A mine robot's body is two sealed pods that rock on a cross axle. This part closes the right pod on the side that faces the other one. Datum: middle of the pod's floor, outer face; x along, y up.

- It is welded into a 2.28 mm sheet channel, inside bend radius 2.5, whose outer face runs through (±142, 0), (±142, 38), (±284, 154) and (±284, 234.8). A deck lies on top at y 234.8.
- The axle's hub sits outside at (0, 126): spigot Ø50, six M6 screws on Ø80, two of them level with its centre, and an O-ring of 90 bore against this part.
- The hub brings 175 N m about x. A 4.76 mm doubler and two upright ribs at x ±70 share it.
- An M12 pressure vent sits at (−120, 192).
- A brake resistor needs cooling. Its foot has four Ø4.5 holes for M4 studs, 35 × 37 apart, about (−176, 156).
- Mud and dripping water outside. One a year.

The part must seal, locate the hub and carry heat away, so a flat plate does all three. I laser-cut it from 2.28 mm 5052-H32, which welds to the channel and resists wet.

The outline follows the channel's inside, bends included, with a 0.1 mm gap for the weld. Its top edge ends at y 234.8, under the deck.

The hub's hole is Ø50.3, so the spigot enters freely, with six Ø6.6 holes round it. Just outside those screws the face stays unbroken, because the O-ring seals there.

I don't thicken the whole plate for the 175 N m: the doubler and ribs stand where that load enters. The vent gets a Ø12.3 hole. Four Ø4 holes take press-in studs, so the resistor lies flat on the sheet and uses it as a heat sink.

CAD program (CadQuery, mm):

```python
"""Right wall."""

import math
import cadquery as cq

LID = 1.21
THIN = 1.52
SKIN = 2.28
PLATE = 3.04
BEND_R = {THIN: 2, SKIN: 2.5, PLATE: 3.5}  # inside radius of each gauge on the brake
CLEAR = {3: 3.4, 4: 4.5, 5: 5.5, 6: 6.6, 8: 9, 10: 11}  # clearance holes, ISO 273
WELD_GAP = 0.1
POD_TOP, POD_LOW = 284, 142  # half lengths at the deck and at the floor
POD_H = 236
POD_KNEE = 154
POD_STEP = 38
UNDER_DECK = POD_H - LID
WALL_T = SKIN
VENT_AT = (-120, 192)
SMALL_HOLE = 12.3
ROCKER_Y = 126
ROCKER_SPIGOT = 50
ROCKER_PCD = 80
ROCKER_SCREWS = 6
RESISTOR_AT = (-176, 156)
RESISTOR_HOLES = (35, 37)
STUD_D = 4


def grid(at, size):
    return [(at[0] + a * size[0] / 2, at[1] + b * size[1] / 2) for a in (1, -1) for b in (1, -1)]


def beside(points, by):
    """The open polyline that runs so far to the left of this one."""
    points = [cq.Vector(*p) for p in points]
    lefts = [cq.Vector(a.y - b.y, b.x - a.x).normalized() for a, b in zip(points, points[1:])]
    moved = [p + (m + n) * (by / (1 + m.dot(n))) for p, m, n in zip(points, lefts[:1] + lefts, lefts + lefts[-1:])]
    return [(p.x, p.y) for p in moved]


def turns(points):
    """The angle by which a polyline turns left at each of its inner corners."""
    ways = [math.degrees(math.atan2(b[1] - a[1], b[0] - a[0])) for a, b in zip(points, points[1:])]
    return [(b - a + 180) % 360 - 180 for a, b in zip(ways, ways[1:])]


def pod_line(top):
    half = [(POD_LOW, 0), (POD_LOW, POD_STEP), (POD_TOP, POD_KNEE), (POD_TOP, top)]
    return [(-x, y) for x, y in half[::-1]] + half


def pod_plate(inset, top, thickness):
    """The pod seen from its side, inset from the belly's outer face and following its bends."""
    line = beside(pod_line(top), inset)
    plate = cq.Workplane("XY").polyline(line).close().extrude(thickness)
    for turn, (x, y) in zip(turns(line), line[1:]):
        corner = cq.selectors.NearestToPointSelector((x, y, thickness / 2))
        plate = plate.edges("|Z").edges(corner).fillet(BEND_R[SKIN] + (SKIN - inset if turn > 0 else inset))
    return plate


fitting = VENT_AT
d = SMALL_HOLE

hub_seat = (
    cq.Workplane("XY", origin=(0, ROCKER_Y, 0))
    .circle(ROCKER_SPIGOT / 2 + 0.15)
    .polarArray(ROCKER_PCD / 2, 0, 360, ROCKER_SCREWS)
    .circle(CLEAR[6] / 2)
    .extrude(WALL_T)
)
vent = cq.Workplane("XY").center(*fitting).circle(d / 2).extrude(WALL_T)
studs = cq.Workplane("XY").pushPoints(grid(RESISTOR_AT, RESISTOR_HOLES)).circle(STUD_D / 2).extrude(WALL_T)

result = pod_plate(SKIN + WELD_GAP, UNDER_DECK, WALL_T).cut(hub_seat).cut(vent).cut(studs)
```
